A robot's turret is kept from winding up its cables by a loose flag, a 1 mm plate with a 2.1 mm hole, which hangs under a fixed acetal gear and swings 38° each way. One pin form serves both as the flag's pivot and, 4 mm away, as the pin that limits its swing. Taking the gear's underside as datum, the gear is 3 mm thick with 2 mm holes, the flag lies from 0.2 to 1.2 mm below, a boss sweeps past 2.5 mm below, and a circuit board stands 4 mm above. At the stop the limit pin takes about 27 N and the pivot at most 52 N, both at the flag; 70 pins are needed a year.

Both places need a round shank through 3 mm of gear and 1 mm of flag, and something to carry the flag from below, so a headed pin does both jobs. It is turned from stainless 303 in one chucking.

The shank is 2.02 mm thick, a light press in the acetal's 2 mm hole, and still runs free in the flag. It is 4.2 mm long under the head, which ends it flush with the gear's top. A short taper starts it in the hole.

The head is 3.6 mm across, so that two heads clear each other at 4 mm, and 0.6 mm thick, which leaves 0.7 mm over the passing boss.

The flag pushes 0.7 mm below the gear: 52 × 0.7 = 36 N mm, or about 45 MPa of bending in the shank, which this steel bears easily.

The model, in OpenSCAD:

```openscad
// Stop pin. Pivot and limit pin of the stop flag; their heads carry it. z = 0 is the head's upper face, 1.2 below the gear's underside

$fn = 96;

GRIP = 0.02;  // interference of pressed parts
TURRET_GEAR_Z = 58.5;
GEAR_W = 3;
FLAG_Z = 57.3;

STOP_PIN_TOP = TURRET_GEAR_Z + GEAR_W - FLAG_Z;
STOP_PIN = [
    [0, STOP_PIN_TOP],
    [0.8, STOP_PIN_TOP],
    [1 + GRIP / 2, STOP_PIN_TOP - 0.3],
    [1 + GRIP / 2, 0],
    [1.8, 0],
    [1.8, -0.6],
    [0, -0.6]
];

rotate_extrude()
    polygon(STOP_PIN);
```
